Inside an insulating tube of 210 mm bore radius runs a copper current ring of 202 mm outer radius. This part holds the ring to the wall and brings its current, up to 500 A and 6 kA for 3 s, out into the surrounding oil at 90 °C. Radii count from the tube's axis. The wall has a 22.5 mm hole, widened to 24.5 mm from radius 215 to 219 for an O-ring of 19.5 x 3 mm. Outside, a 4 mm cap floor with a 20.5 mm hole and then an M16 x 1.5 nut sit on a spot face at 219. The ring is 4.76 mm thick and has a 9 mm hole for an M8 x 16 screw, put in from inside with a 0.8 mm washer under its head. The yearly need is 4,500.

This is a conductor that also clamps a seal, so I take ETP copper and silver it. A broad head on a slimmer stem, 4,500 times a year, suits a forging with the stem machined afterwards.

The head fills the 8 mm between ring and wall and is about 33 mm across. Both its faces are curved, to 202 and 210 mm radius. The curve gives full contact on the ring and keeps the stud from turning while the nut is tightened.

The neck is 19.8 mm where the O-ring sits. The gap to the 24.5 mm counterbore is 2.35 mm, which squeezes the 3 mm cord by 22%.

An M8 thread 12 mm deep takes the ring's screw. Its drill point ends before the M16 thread relief, so the relief stays solid: 13.8 mm across, 150 mm², 3.3 A/mm² at 500 A. At 6 kA for 3 s it warms by only some 30 K.

The part in build123d (millimetres):

```python
"""Ring stud. z runs outward along the stud's axis from the tube's bore: z = 0 is radius 210."""

from math import asin, cos, degrees, radians, sin
from build123d import *

CUT, KEEP = Mode.SUBTRACT, Mode.INTERSECT


def xy(r, angle):
    return r * cos(radians(angle)), r * sin(radians(angle))


PITCH = {4: 0.7, 5: 0.8, 6: 1, 8: 1.25, 10: 1.5, 12: 1.75, 16: 1.5, 20: 1.5, 24: 1.5}
CORE = {4: 3.3, 5: 4.2, 6: 5, 8: 6.8, 10: 8.5, 12: 10.2, 16: 14.5, 20: 18.5, 24: 22.5}
BORE_R = 210
PAD_BACK = -22
NECK_D = 19.8
STEM_TIP = 28
RING_R = 202


def under(points, z):
    return [Pos(x, y, z) * Rot(180, 0, 0) for x, y in points]


def outline(points):
    """A polygon; a third number rounds that corner."""
    with BuildSketch() as sketch:
        Polygon(*[p[:2] for p in points], align=None)
        for u, v, radius in [p for p in points if len(p) == 3]:
            fillet(sketch.vertices().sort_by_distance((u, v, 0))[0], radius)
    return sketch.sketch


def turned(points, mode=Mode.ADD, at=Pos()):
    """Revolves a section of (r, z) about the z axis of a place."""
    revolve(at * (Plane.XZ * outline(points)), Axis.Z.located(at), mode=mode)


def slab(sketch, z0, z1, mode=Mode.ADD, at=Pos(), taper=0):
    way = Plane(at).z_dir * (1 if z1 > z0 else -1)
    faces = [f if f.normal_at().dot(way) > 0 else -f for f in (at * Pos(0, 0, z0) * sketch).faces()]
    extrude(faces, abs(z1 - z0), taper=taper, mode=mode)


def tube(outer, bore, z0, z1, mode=Mode.ADD, at=Pos()):
    turned([(bore / 2, z0), (outer / 2, z0), (outer / 2, z1), (bore / 2, z1)], mode, at)


def sunk(places, points):
    tool = Solid.revolve((Plane.XZ * outline(points)).face(), 360, Axis.Z)
    add([place * tool for place in places], mode=CUT)


def tapped(places, d, depth):
    """Blind threads, drilled three pitches deeper."""
    r, deep = CORE[d] / 2, depth + 3 * PITCH[d]
    sunk(places, [(0, 0), (d / 2, 0), (d / 2, -depth), (r, -depth), (r, -deep), (0, -deep - 0.6 * r)])


WALL_AXIS = Pos(0, 0, -BORE_R) * Rot(0, 90, 0)
STEM = [(20, 5), (NECK_D / 2, 5), (NECK_D / 2, 10), (9.3, 11.5), (6.9, 11.5), (6.9, 14.5), (8, 14.5), (8, STEM_TIP - 1.2), (6.8, STEM_TIP), (0, STEM_TIP)]


def contact_forging(face_r, width=0, height=0):
    """A boss curved to the wall, which keeps it from turning. Only a width adds a coined pad with ramps; this stud has none."""
    with BuildPart() as p:
        back = PAD_BACK if width else face_r - BORE_R - 1
        turned([(0, back), (16 - back * 0.06, back), (16, 0), (0, 0)])
        if width:
            x, y = height / 2, width / 2
            slab(outline([(-x, -y, 8), (x, -y, 8), (x, y, 8), (-x, y, 8)]), PAD_BACK, -44, taper=3)
            end = degrees(asin((y - 1) / face_r))
            for side in (1, -1):
                ramp = [xy(face_r - 1, 180 + side * (end - 3)), xy(face_r + 3, 180 + side * (end + 1)), xy(face_r - 5, 180 + side * (end + 1))]
                slab(outline(ramp), -height, height, CUT, WALL_AXIS)
        tube(2 * BORE_R, 2 * face_r, -40, 40, KEEP, WALL_AXIS)
        turned([(0, -2), (11.1, -2), (9.8, STEM_TIP + 1), (0, STEM_TIP + 1)])
    return p.part


def wall_contact(*pad):
    with BuildPart() as p:
        add(contact_forging(*pad))
        turned([*STEM, (0, 35), (20, 35)], CUT)  # M16 x 1.5
    return p.part


with BuildPart() as p:
    add(wall_contact(RING_R))
    tapped(under([(0, 0)], RING_R - BORE_R - 0.1), 8, 12)

result = p.part
```
